Between a leg strap and its pad, something must keep the two together while letting the pad slide sideways to the middle of the shin. The strap is 40 mm wide and 1.5 mm thick, and its underside follows an arch of 66 mm radius on the pad's outer face. The pad is 80 mm wide along the leg, its middle 10 mm below the strap's, and binding tape covers the outer 4 mm of its edge. The strap's return run passes over the top, leaving about 2.8 mm above the pad. The part sees only the pull of a hand, and 3,000 a year are needed.

Only a hand's pull and very little height: that points to cloth. I use 1 mm loop cloth, which with the 1.5 mm strap makes 2.5 mm and stays under the return run.

The band is 44 mm long across the leg and has a raised tunnel, 40.3 mm wide at full height, so the webbing slides but can't twist. Each side of the tunnel steps down to the pad through two 1.5 mm bends. The cloth is shaped over a block, to the arch and the tunnel together, and then trimmed, so it lies on the pad without puckers when it is sewn.

It spans 72 mm along the leg, from binding to binding. Because the strap runs above the pad's middle, the lower flap is 23 mm long and the upper one only about 3 mm. That upper seam has to be sewn with care.

The part in CadQuery (millimetres):

```python
"""Calf keeper. X runs across the leg, Y forward out of the shin, and Z down the leg from the strap's middle, so the long lower flap is at +Z; the arch's centre is at Y = -25."""

import math
import cadquery as cq

STRAP_W = 40
STRAP_T = 1.5
STRAP_GAP = 0.15
BINDING_LEG = 4
KEEPER_T, KEEPER_L = 1, 44
STRAPS = {
    "calf": dict(arch=(45, 70), pad=(38, -10, 80)),
}


def polar(radius, angle, centre=(0, 0)):
    return centre[0] + radius * math.cos(math.radians(angle)), centre[1] + radius * math.sin(math.radians(angle))


def bearing_of(a, b):
    return math.degrees(math.atan2(b[1] - a[1], b[0] - a[0]))


def band(workplane, thickness, *rolls):
    """A strip whose middle runs from the first point round each (x, y, radius) to the last; a positive radius turns left."""
    rolls = [(*r, 0)[:3] for r in rolls]
    headings = [bearing_of(a, b) - math.degrees(math.asin((b[2] - a[2]) / math.dist(a[:2], b[:2]))) for a, b in zip(rolls, rolls[1:])]
    sides = []
    for side in (-thickness / 2, thickness / 2):
        points = [polar(side, headings[0] - 90, rolls[0])]
        for roll, heading, following in zip(rolls[1:-1], headings, headings[1:]):
            wrap = (following - heading) % math.copysign(360, roll[2])
            points += [polar(roll[2] + side, heading - 90 + wrap * f, roll) for f in (0, 0.5, 1)]
        points.append(polar(side, headings[-1] - 90, rolls[-1]))
        sides.append(points)

    # out along one side and back along the other
    there, back = sides[0], sides[1][::-1]
    outline = workplane.moveTo(*back[-1])
    for points in (there, back):
        outline = outline.lineTo(*points[0])
        for k in range(1, len(points) - 1, 3):
            outline = outline.lineTo(*points[k]).threePointArc(points[k + 1], points[k + 2])
        outline = outline.lineTo(*points[-1])
    return outline.close()


def arch_of(name):
    apex, radius = STRAPS[name]["arch"]
    return (0, apex - radius), radius


def inner_arch(name):
    """Radius of the strap's inner run, which leaves room for the pad's keeper under the outer one."""
    return arch_of(name)[1] - STRAP_T - KEEPER_T - 2 * STRAP_GAP


def keeper_section(workplane, name):
    """Along the limb, and out from the arch's centre: on the pad at both ends, up to its binding, and over the strap between."""
    (_, shift, width), half, r = STRAPS[name]["pad"], STRAP_W / 2 + STRAP_GAP, 1.5 * KEEPER_T
    low = inner_arch(name) + (KEEPER_T - STRAP_T) / 2
    high, end = low + STRAP_T, width / 2 - BINDING_LEG
    return band(workplane, KEEPER_T, (-shift - end, low), (-half - 2 * r, low + r, r), (-half, high - r, -r), (half, high - r, -r), (half + 2 * r, low + r, r), (end - shift, low))


def arched_keeper(name, length):
    """The keeper's section swept round the strap's arch, and cut to a length across the limb."""
    centre, radius = arch_of(name)
    # the section is drawn behind the centre, so that the ring's seam is cut away
    behind = cq.Workplane(cq.Plane(origin=(*centre, 0), xDir=(0, 0, 1), normal=(1, 0, 0)))
    ring = keeper_section(behind, name).revolve(360, (0, 0, 0), (1, 0, 0))
    front = cq.Workplane("XY").box(length, radius, 8 * STRAP_W).translate((0, centre[1] + radius, 0))
    return ring.intersect(front)


name = "calf"

result = arched_keeper(name, KEEPER_L)
```
